At the top of a robot's curved rear door, two 20 mm square steel tubes, one at the hinge and one at the latch, need closing and tying to the plastic skin; each is centred on a 228 mm radius and the skin's inner face is at 242 mm. On the hinge side the same part takes a pressed-in bush of 12 mm outside diameter on the tube's centre line, and stops the door at 100° against a fixed 10 mm pin, 38 mm behind the hinge axis and 42 mm inward of it. A visitor may pull the open door with 100 N at its free edge, 457 mm from the hinge. We need 120 a year, and would like one pattern for both sides.

One flat pattern that can be turned over serves both sides, so I use a 6 mm mild steel plate, laser cut and welded on top of the tube.

Its body is a piece of ring from 214 to 242 mm radius, 14° long. It covers the tube, and its outer edge is bonded to the skin. The bush hole is reamed after welding, since heat would pull a finished bore out of line.

A tail 14 mm wide reaches 60 mm from the hinge to the centre of its round end and meets the stop pin at 55 mm. The pull makes 100 × 0.457 = 45.7 N m, so the pin pushes back with 830 N. The tail leaves the body about 32 mm from there: 27 N m over 6 × 14² / 6 = 196 mm³ is about 140 MPa, against 235 MPa.

At the latch the hole does nothing, but the tail would stand 30 mm past the door's free edge, where it could catch a hand or a face once the door is open. So on the latch ears I have it sawn off flush with the body, and the cut edges rounded, before they are welded on. Both sides still share one pattern.

CAD program (CadQuery, mm):

```python
"""Door ear as the laser cuts it, but with its hole as reamed, drawn in its place on the latch tube: the origin is on the axis of the curved skin, +x points to the rear, and z = 0 is the tube's end. Turned over, on the hinge side, it takes the bush, and its tail meets the stop pin."""

import math
import cadquery as cq

SKIN = 3  # the door's plastic skin
DRUM_R = 245
DRUM_SEAM = 101
DRUM_GAP = 0.25
RIB_T = 6
PIVOT_R = 228
PIVOT_AT = 108.25
DOOR_RIB_R = 214
DOOR_SPAN = (DRUM_SEAM + DRUM_GAP, 360 - DRUM_SEAM - DRUM_GAP)
DOOR_BUSH = 12  # as reamed after welding; the laser cuts it 11.7
DOOR_TAIL = (60, 14, 160)
TAIL_SAWN_OFF = False  # True gives the latch ear as it is welded on; round its cut edges


def sin(a):
    return math.sin(math.radians(a))


def cos(a):
    return math.cos(math.radians(a))


def spot(r, bearing):
    """x and y at a radius and a bearing."""
    return (-r * cos(bearing), -r * sin(bearing))


def sector(r0, r1, start, end):
    """A piece of a ring between two bearings."""
    middle = (start + end) / 2
    return (
        cq.Workplane("XY")
        .moveTo(*spot(r0, start))
        .threePointArc(spot(r0, middle), spot(r0, end))
        .lineTo(*spot(r1, end))
        .threePointArc(spot(r1, middle), spot(r1, start))
        .close()
    )


def turn_about(point, centre, angle):
    x, y = point[0] - centre[0], point[1] - centre[1]
    return (centre[0] + x * cos(angle) - y * sin(angle), centre[1] + x * sin(angle) + y * cos(angle))


LOCK = spot(PIVOT_R, PIVOT_AT)

length, width, way = DOOR_TAIL
ear = sector(DOOR_RIB_R, DRUM_R - SKIN, DOOR_SPAN[0], 2 * PIVOT_AT - DOOR_SPAN[0]).extrude(RIB_T)
if not TAIL_SAWN_OFF:
    tail = (
        cq.Workplane("XY")
        .pushPoints([turn_about((LOCK[0] + length / 2, LOCK[1]), LOCK, way)])
        .slot2D(length + width, width, way)
        .extrude(RIB_T)
    )
    ear = ear.union(tail)
bush_hole = cq.Workplane("XY").pushPoints([LOCK]).circle(DOOR_BUSH / 2).extrude(RIB_T)
ear = ear.cut(bush_hole)

result = ear
```
